- Function: links a latch lever to a keeper pin and holds a folding arm joint shut.
- Datum: its pivot, a 6 mm pin; x toward the keeper, y toward the joint.
- Lever: its ribs are 11.2 apart, its back plate at y = -6 when shut.
- Keeper: an 8 mm pin at (77, 7), between ears 17 apart.
- The pull passes through a spring unit behind the keeper, on an axis tilted 12°: a screw head 12 across and 3 thick (10 over its flats), disc springs 14 x 9.8, a 0.5 shim, then a 5.9 sleeve nut to be guided. The unit goes in from the side.
- A torsion spring, 8.4 across and 3.2 wide, sits round the pivot.
- Pull: 3.1 kN shut, 3.8 kN at dead centre.
- Outdoors; 600 a year.

Little room lies between lever and joint, so the hook has to be thin and strong. I cast it in 42CrMo4 and harden it to 42 HRC. The shape is too irregular to mill cheaply 600 times a year, and only the eye and the jaw's bore need reaming. A coat of zinc flake keeps rust off it; electroplating could make steel this hard brittle with hydrogen.

The shank is 10 mm thick, to pass between the ribs, and widens to 16 mm at the head. The weakest section is under the springs, about 6 mm deep: 3.8 kN at a lever of 10.5 mm, with the direct pull, gives about 460 MPa before the corner's concentration. Aluminium would fail there.

The jaw slants by 12° and makes a vee with the shank, so the pull draws the keeper in. A land 0.2 mm from the screw head's flat keeps the screw from turning. The eye is stepped down to 6.6 mm for the torsion spring, and bears 96 MPa on its pin.

CAD program (CadQuery, mm):

```python
"""Latch hook. Its tail meets the lever's back when it has swung in, so that the opening lever lifts it off the keeper. The origin lies in the arm joint, with the pivot at (-55, -57)."""

import math
import cadquery as cq

HOLE_LEAD = 0.3
HOOK_PIVOT = (-55, -57)
KEEPER = (22, -50)
LEVER_FACE = -66
LEVER_WALL = 3
LEVER_TAIL = -62
HOOK_SWING = 45
HOOK_PLAY = 0.5
HOOK_T = 10
HOOK_HEAD_T = 16
HOOK_PIN_D = 6
KEEPER_D = 8
JAW_ANGLE = 12
PLUNGER = (12, 3)
PLUNGER_FLATS = 10
DISC_STACK = (14, 6.4, 9.8)
SHIM = (12, 6, 0.5)
JAW_T = 7
NUT_D = 5.9


def sin(a):
    return math.sin(math.radians(a))


def cos(a):
    return math.cos(math.radians(a))


def tan(a):
    return math.tan(math.radians(a))


def spot(place, point):
    """A point of a placed frame, seen from outside it."""
    return place.toWorldCoords(point).toTuple()


def ream(at, along, d, depth):
    start = cq.Vector(at) - cq.Vector(along) * 0.5
    bore = cq.Solid.makeCylinder(d / 2, depth + 0.5, start, cq.Vector(along))
    lead = cq.Solid.makeCone(d / 2 + HOLE_LEAD + 0.5, d / 2 - 0.2, HOLE_LEAD + 0.7, start, cq.Vector(along))
    return cq.Workplane(obj=bore).union(cq.Workplane(obj=lead))


def outline(points):
    """A sketch through points (u, v) or (u, v, corner radius)."""
    flat = [p[:2] for p in points]
    sketch = cq.Sketch().polygon(flat + flat[:1])
    for u, v, r in (p for p in points if len(p) == 3):
        sketch = sketch.reset().vertices(cq.selectors.NearestToPointSelector((u, v, 0))).fillet(r)
    return sketch.reset()


LEVER_BACK = LEVER_FACE + LEVER_WALL
JAW = cq.Plane(origin=(*KEEPER, 0), xDir=(cos(JAW_ANGLE), sin(JAW_ANGLE), 0), normal=(0, 0, 1))
HOOK_EYE, HOOK_STEP, HOOK_NECK = 6.2, 1.6, KEEPER[0] - 12
JAW_FACE = KEEPER_D / 2 + PLUNGER[1] + DISC_STACK[2] + SHIM[2]
HOOK_LAND = -PLUNGER_FLATS / 2 - 0.2  # a flat of the screw's head lies on it, and keeps screw and nut from turning
COIL_D = 8.4
COIL_LEG = 14


def coil_room():
    """The step in the hook's eye; the spring's leg bears on its wall."""
    wall = COIL_D / 2
    return (
        cq.Workplane("XY", origin=(*HOOK_PIVOT, HOOK_STEP))
        .polyline([(-9, -9), (COIL_LEG + 2, -9), (COIL_LEG + 2, wall), (6, wall), (6, 9), (-9, 9)])
        .close()
        .extrude(HOOK_T)
    )


(bx, by), (kx, ky), back, r, room = HOOK_PIVOT, KEEPER, JAW_FACE + JAW_T, KEEPER_D / 2, -DISC_STACK[0] / 2 - 0.4
tail, end = (LEVER_BACK - by + HOOK_EYE * sin(HOOK_SWING)) / cos(HOOK_SWING), kx + 23
heel, crest, lip, throat, cradle, land, toe = (
    spot(JAW, (u, v, 0))[:2]
    for u, v in [
        (back, -12),
        (back, 6),
        (JAW_FACE, 6),
        (JAW_FACE, room - 0.5),
        (r + 1.8, room - 0.2),
        (r + 1.6, HOOK_LAND),
        (r - 1.2, HOOK_LAND),
    ]
)
side = outline(
    [
        (bx - HOOK_EYE, by + tail),
        (bx - 2.4, by - 5.4),
        (end, LEVER_BACK + (end - bx) * tan(HOOK_PLAY)),
        heel,
        (*crest, 2),
        (*lip, 0.5),
        (*throat, 2),
        (*cradle, 1),
        (*land, 0.3),
        toe,
        (kx + 1, ky - r),
        (kx - 14, ky - r, 20),
        (bx + 18, by + HOOK_EYE, 20),
        (bx - HOOK_EYE, by + HOOK_EYE, HOOK_EYE - 0.1),
    ]
)
half = [
    (LEVER_TAIL - 1, HOOK_T / 2),
    (HOOK_NECK, HOOK_T / 2),
    (HOOK_NECK + 8, HOOK_HEAD_T / 2),
    (kx + 40, HOOK_HEAD_T / 2),
]
thickness = cq.Workplane("XZ").polyline(half + [(x, -z) for x, z in reversed(half)]).close().extrude(80)

result = (
    cq.Workplane("XY", origin=(0, 0, -HOOK_HEAD_T))
    .placeSketch(side)
    .extrude(2 * HOOK_HEAD_T)
    .intersect(thickness)
    .cut(coil_room())
    .cut(ream((*HOOK_PIVOT, HOOK_T / 2), (0, 0, -1), HOOK_PIN_D + 0.1, HOOK_T + 1))
    .cut(ream(spot(JAW, (back, 0, 0)), JAW.xDir * -1, NUT_D + 0.1, JAW_T + 1))
)
```
